An operator lays a sawn wafer blank on a small vacuum chuck by hand. This piece shows where it goes, and must leave it in place when let go. Datum: the blank's centre and underside; its flat faces +x.

- Finished wafer 50.8 mm with a 15.9 mm flat; the blank is 0.3 larger all round. Its rim may have a second flat, but never on the +y side. Thickness 0.3 to 1.2.
- Chuck plate: 44 across, flat at x 20.5, 7 thick.
- The chuck then carries the blank away toward -x, without rubbing.
- Stand: top 6 below the datum, 126 wide and 15 thick, centred on x 182.5. It has 6 mm dowels at y ±55 and an M6 thread between them.
- The piece is swapped by hand with each wafer size and must return to its place.
- Water and grit; it touches the wafer.
- 40 a year.

Two edges place a blank: its flat sets the angle, and its rim the sideways position. The nest is one flat plate of 6061, 10 mm thick, milled to outline. Its top stands 4 mm above the blank's underside, so even a thick blank meets a full edge.

The fence lies at x 24.4, which is the finished flat plus 0.3, and is longer than the flat. The side stop touches the rim on the +y side, where no second flat can lie. It falls away by half a degree toward -x, so the blank leaves without rubbing. Nothing springs or pushes, so the blank stays where it is put. The chuck plate stays 3.5 mm or more clear.

From there the plate widens to the stand's 126 mm. One dowel enters a 6.02 mm hole. The other enters a slot of the same width, 2 mm longer, which points at the first, so the dowels cannot bind. One 6.6 mm hole takes a thumb screw.

The plate also fits the dowels upside down. Its side stop then lies on the -y side, and against a second flat 8 mm long the blank would sit 0.3 mm off, which is all the stock it has. So "TOP" is engraved in the middle of its upper face, 5 mm high and 0.2 mm deep. If the word can't be seen, the plate must be turned over.

The part in build123d (millimetres):

```python
"""Locating nest 2 inch. x and y run from the blank's centre, z from the plate's underside, which lies 6 below the blank's."""

import math
from build123d import *

UP = (0, 0, 1)
DOWN = (0, 0, -1)
RIGHT = (1, 0, 0)
BACK = (0, 1, 0)
CUT = Mode.SUBTRACT
CLEAR = {3: 3.4, 4: 4.5, 5: 5.5, 6: 6.6, 8: 9, 12: 13.5}  # clearance holes
X_STROKE = 65  # the X slide's travel each way
CARRIAGE_L = 200
BELLOWS_L = 120
END_X = CARRIAGE_L / 2 + BELLOWS_L
END_T = 15
X_MID, CHUCK_OFF = 105, -15
CHUCK_X = X_MID + CHUCK_OFF

class Size:
    """Wafer and its flat to SEMI M1; chuck plate, its flat from the axis, its vacuum rings, its further flats."""

    def __init__(self, wafer, flat, chuck, chord, rings, reliefs=()):
        self.wafer, self.flat, self.chuck, self.chord, self.rings, self.reliefs = wafer, flat, chuck, chord, rings, reliefs


SECONDARY_FLATS = (-45, -90, -135, 180)  # from the primary flat, to SEMI M1
SIZES = {  # by inches; each plate clears the wheel at a secondary flat, the 6 inch plate also at a primary flat of 65
    2: Size(50.8, 15.9, 44, 20.5, (33,)),
    3: Size(76.2, 22.2, 69, 33, (33, 58)),
    4: Size(100, 32.5, 93, 43.5, (33, 56, 79)),
    5: Size(125, 42.5, 116, 55, (33, 68, 103)),
    6: Size(150, 57.5, 143, 64, (33, 62, 91, 120), [(70, angle) for angle in SECONDARY_FLATS]),
}
BLANK_STOCK = 0.3  # what the wheel takes off a sliced blank's rim and flat
NEST_T = 10
NEST_ARM = 15
NEST_RELIEF = 0.5
NEST_DOWELS = 110
NEST_DOWEL_D = 6
NEST_PLAY = 0.02
NEST_SLOT = 2
TOP_DEPTH = 0.2
TOP_STROKES = (  # the word TOP, 5 high: x and y from its middle, width and height of each stroke, drawn with square ends
    (-5, 2.1, 3.6, 0.8), (-5, 0, 0.8, 5),
    (-1.4, 0, 0.8, 5), (1.4, 0, 0.8, 5), (0, 2.1, 3.6, 0.8), (0, -2.1, 3.6, 0.8),
    (3.6, 0, 0.8, 5), (6.4, 1.05, 0.8, 2.9), (5, 2.1, 3.6, 0.8), (5, 0, 3.6, 0.8),
)
STAND_W = NEST_DOWELS + 16
X_LOAD = X_STROKE - 5  # the load position, 3 short of the limit switch
NEST_X = X_MID + END_X + END_T / 2 - CHUCK_X - X_LOAD  # its screw, from the chuck's axis at the load position


def at(point, way=UP):
    """A place whose z axis points along way."""
    return Plane(point, x_dir=UP if way[0] and way[1] else BACK if way[0] else RIGHT, z_dir=way).location


def rods(d, length, points, way=UP, mode=Mode.ADD):
    with Locations(*[at(p, way) for p in points]):
        Cylinder(d / 2, length, align=(Align.CENTER, Align.CENTER, Align.MIN), mode=mode)


def drill(d, depth, points, way=DOWN):
    rods(d, depth, points, way, CUT)


def rounded(*points):
    """An outline of (x, y) or (x, y, radius)."""
    face = outline(*[p[:2] for p in points])
    for x, y, r in (p for p in points if len(p) == 3):
        face = face.fillet_2d(r, [face.vertices().sort_by_distance((x, y))[0]])
    return face


def prism(sketch, z, mode=Mode.ADD, plane=Plane.XY):
    """A sketch drawn out between two heights over a plane."""
    add([Solid.extrude(plane.offset(z[0]) * face, plane.z_dir * (z[1] - z[0])) for face in sketch.faces()], mode=mode)


def outline(*points):
    return Face(Wire.make_polygon(points))


def slot(length, width, turn=0, x=0, y=0):
    with BuildSketch(mode=Mode.PRIVATE) as shape:
        with Locations((x, y)):
            SlotOverall(length, width, rotation=turn)
    return shape.sketch


def flat_x(size):
    """From a wafer's centre to its flat."""
    return math.sqrt(size.wafer**2 - size.flat**2) / 2


NEST_FIT, NEST_HOLE = NEST_DOWEL_D + NEST_PLAY, (NEST_X, NEST_DOWELS / 2, NEST_T)


def nest_outline(size):
    """About the blank's centre: a fence for its primary flat, and a side stop at the back, where its rim has no secondary flat."""
    fence, side, tip = flat_x(size) + BLANK_STOCK, size.wafer / 2 + BLANK_STOCK, -0.08 * size.wafer
    stop = [(x, side - x * math.tan(math.radians(NEST_RELIEF)), r) for x, r in ((fence, 6), (tip, 2))]
    seat = [(NEST_X - END_T, STAND_W / 2, 10), (NEST_X + END_T / 2, STAND_W / 2, 3)]
    return [(fence, -size.wafer / 4, 2), *stop, (tip, side + NEST_ARM, 3), (fence + NEST_ARM, side + NEST_ARM, 10), *seat, *[(x, -y, r) for x, y, r in seat[::-1]]]


size = SIZES[2]

with BuildPart() as nest:  # the flat is laid on the fence, which sets its angle, and slid along it to the side stop; let go, the blank stays there
    prism(rounded(*nest_outline(size)), (0, NEST_T))
    drill(CLEAR[6], NEST_T, [(NEST_X, 0, NEST_T)])
    drill(NEST_FIT, NEST_T, [NEST_HOLE])
    prism(slot(NEST_FIT + NEST_SLOT, NEST_FIT, 90, NEST_X, -NEST_DOWELS / 2), (0, NEST_T), CUT)
    for x, y, w, h in TOP_STROKES:  # the plate also fits upside down, so its upper face is marked
        with Locations((NEST_X / 2 + x, y, NEST_T)):
            Box(w, h, 2 * TOP_DEPTH, mode=CUT)

result = nest.part
```
